On top of a patrol robot's mast, a box 174 x 192 mm inside houses the drive that turns the camera head. Design the piece that carries this drive; 60 a year. Measured from the box's centre, it rests on four pillars with M5 threads at ±72 mm across and ±77 mm lengthwise. The turning axis is 14 mm forward. There a 66 mm spigot passes down from a 158 mm base above into a gear case below, and four M5 screws clamp both, at -18/±34 and 27.5/±27 mm (left/rear of the axis). The cover takes two M4 screws on each side, ±43 mm from its middle and 46 mm below the piece's top. Rain enters slots in the front wall 130 to 148 mm down; the box floor's underside is at 169 mm. A push of 160 N may act 176 mm above.

I make the plate, the cover's fixings and the rain shield from one sheet: 3 mm 5052, laser-cut and folded on four sides to 172 x 190 mm, which leaves 1 mm to the cover all round.

The push tips the head with 28 N m. The base and gear case stiffen the middle of the sheet. Where the base presses down, the pillar screws lie only 17 and 37 mm outside its rim. Where it lifts, only the four clamping screws hold it, and the sheet spans 57 to 79 mm from them to the pillars. A push toward a corner loads one pillar with 28 160 / 4 x √(1/72² + 1/77²) = 134 N. Over 79 mm that is 10.6 N m, and in a strip 60 mm wide and 3 mm thick (90 mm³) 118 MPa, below the 160 MPa at which 5052-H32 may yield. The centre hole is 66.6 mm: it clears the spigot, and the gear case does the centring.

Three flanges are 58 mm deep, enough to carry M4 clinch nuts at 46 mm. The front one runs down 169 mm, behind the slots and past the floor's edge, so water that gets in runs down it and out underneath. The bends have a 3 mm radius, and the corners stay open.

CAD program (OpenSCAD, mm):

```openscad
// Box deck. Drawn on its back. It carries the pan drive, and its four aprons take the cover's screws.

$fn = 96;

THICK_SHEET = 3;
MAST_PLATE_T = 10;
COVER_BUSH = [4.3, 6, 3];
MAST_TOP_Z = 1158;
BOX_W = 178;
BOX_DEPTH = 196;
BOX_TOP = 1342;
BOX_WALL = 2;
BOX_Z = MAST_TOP_Z + MAST_PLATE_T;
PILLAR_X = 72;
PILLAR_INSET = 21;
DECK_PLAY = COVER_BUSH[2] - BOX_WALL;  // between the cover and what it goes over
DECK_Z = BOX_TOP - BOX_WALL - 3;
BOX_SCREW_X = 43;
BOX_SCREW_Z = 1291;
PAN_Y = 84;
CASE_POCKET_D = 66;
CASE_SCREWS = [[34, 18], [-34, 18], [-27, -27.5], [27, -27.5]];  // x points to the rear
CLINCH_HOLE_4 = 5.4;
CLEAR_5 = 5.5;
SIDES = [1, -1];
BOX_ROOM = [BOX_W - 2 * (BOX_WALL + DECK_PLAY), BOX_DEPTH - 2 * (BOX_WALL + DECK_PLAY)];
eps = 0.01;

function arc(centre, r, from, to, steps = 24) =
    [for (i = [0:steps]) let (a = from + (to - from) * i / steps) centre + r * [cos(a), sin(a)]];

// The section of a bent sheet, with an inner radius of t
module strip(height, t) {
    polygon(concat(
        [[-1, 0]],
        arc([0, 2 * t], 2 * t, -90, 0),
        [[2 * t, height], [t, height]],
        arc([0, 2 * t], t, 0, -90),
        [[-1, t]]
    ));
}

// A flange along x, turned up on the -y edge of a plate on XY
module flange(length, height, t) {
    rotate([90, 0, -90])
        linear_extrude(length, center = true)
            strip(height, t);
}

// A tray of these outside sizes; heights of the flanges at -y, +x, +y and -x
module pan_of(size, heights, t) {
    plate = [size.x - 4 * t, size.y - 4 * t];
    translate([-plate.x / 2, -plate.y / 2, 0])
        cube([plate.x, plate.y, t]);
    for (i = [0:3])
        rotate(90 * i)
            translate([0, -plate[(i + 1) % 2] / 2, 0])
                flange(plate[i % 2], heights[i], t);
}

// A hole through the plate
module plate_hole(d) {
    translate([0, 0, -eps])
        cylinder(d = d, h = THICK_SHEET + 2 * eps);
}

// The front apron runs down behind the cover's slots to the underside of the floor: rain that they let in runs out underneath
module deck() {
    apron = DECK_Z - BOX_SCREW_Z + 12;
    difference() {
        pan_of(BOX_ROOM, [DECK_Z - BOX_Z, apron, apron, apron], THICK_SHEET);

        // pan drive
        translate([0, PAN_Y - BOX_DEPTH / 2, 0]) {
            plate_hole(CASE_POCKET_D + 0.6);
            for (p = CASE_SCREWS)
                translate([p.y, p.x, 0])
                    plate_hole(CLEAR_5);
        }

        // pillars
        for (i = SIDES, j = SIDES)
            translate([i * PILLAR_X, j * (BOX_DEPTH / 2 - PILLAR_INSET), 0])
                plate_hole(CLEAR_5);

        // cover screws, through opposite aprons
        translate([0, 0, DECK_Z - BOX_SCREW_Z])
            for (side = SIDES) {
                translate([side * BOX_SCREW_X, 0, 0])
                    rotate([90, 0, 0])
                        cylinder(d = CLINCH_HOLE_4, h = BOX_DEPTH, center = true);
                translate([0, side * BOX_SCREW_X, 0])
                    rotate([0, 90, 0])
                        cylinder(d = CLINCH_HOLE_4, h = BOX_W, center = true);
            }
    }
}

deck();
```
